A blower's motor hums at twice the mains frequency. This part sits between its stator and the plastic bracket that holds it, and keeps the hum out of the housing.

Measured from the floor of the bracket's cup:
- The cup is a hexagon with rounded corners, 14 mm deep and 36 mm across flats at its mouth, narrowing by 1° a side.
- The motor's boss is a hexagon in line with the cup, 27.6 mm across flats at the cup's mouth, with the same taper. Its end stands 5 mm off the floor, and it has a 22.4 mm bore.
- A shaft end with a 14 mm washer and a 12 mm clip turns inside, reaching to 2 mm off the floor. It must run free.

The part passes 0.5 Nm of reaction torque and up to 20 N of weight, without play in either direction. It is pushed in by hand, in air with kitchen grease, from -25 °C. 100,000 a year.

Grease rules out natural rubber, so this is NBR, compression moulded. The shape draws straight out of the mould with no undercut.

Keeping both hexagons lets the flats carry the torque, so no glue is needed. Between boss and cup there is 4.2 mm of room a side. I mould the wall 5 mm thick: at the mouth, 36.8 mm across flats outside and 26.8 mm inside, both with the given taper. It is squeezed by 0.4 mm on each face and has no play when the torque reverses.

The boss's seat is 9 mm deep. Behind it a 5 mm rim fills the space to the cup's floor and stops the motor moving toward the cup. The rim's eye is 22 mm, about the size of the boss's bore, which leaves 4 mm round the turning washer.

Chamfers of 0.8 mm on the seat's mouth and on the leading outer edge let the oversize rubber start into place by hand.

CAD program (build123d, mm):

```python
"""Stator damper. z points into the cup, whose mouth lies at z = 55 and whose floor at z = 69.

The boss's seat is drawn at negative z, from the boss's root 12 mm outside the cup, and then mirrored.
"""

from build123d import *

TUBE = (-64, 23)
PLATE_Z = -43
BEARING_D = 22
BOSS_AF, CUP_AF, CUP, SQUEEZE = 28, 36, (55, 69), 0.4  # hexagons across flats; the rubber's squeeze a side


def level(z, side=1):
    """The level plane at z, facing up or down."""
    return Plane((0, 0, z), x_dir=(side, 0, 0), z_dir=(0, 0, side))


def turned(*points):
    """A section of (r, z) points, revolved about z."""
    with BuildPart() as body:
        with BuildSketch(Plane.XZ):
            Polygon(*points, align=None)
        revolve(axis=Axis.Z)
    return body.part


def sleeve(inner, outer, start, end):
    return turned((inner, start), (outer, start), (outer, end), (inner, end))


def hexagon(af, start, end, taper=1):
    """A hexagon with round corners that narrows from start to end."""
    with BuildPart() as body:
        with BuildSketch(level(start, 1 if end > start else -1)) as section:
            RegularPolygon(af / 2, 6, major_radius=False)
            fillet(section.vertices(), af / 10)
        extrude(amount=abs(end - start), taper=taper)
    return body.part


seat = hexagon(BOSS_AF - 2 * SQUEEZE, PLATE_Z, TUBE[0]).mirror(Plane.XY)
eye = BEARING_D / 2

with BuildPart() as body:
    add(hexagon(CUP_AF + 2 * SQUEEZE, *CUP))
    add(seat, mode=Mode.SUBTRACT)
    add(sleeve(0, eye, *CUP), mode=Mode.SUBTRACT)
    mouth, *_, nose = body.faces().sort_by(Axis.Z)
    chamfer(mouth.inner_wires()[0].edges() + nose.outer_wire().edges(), 2 * SQUEEZE)

result = body.part
```
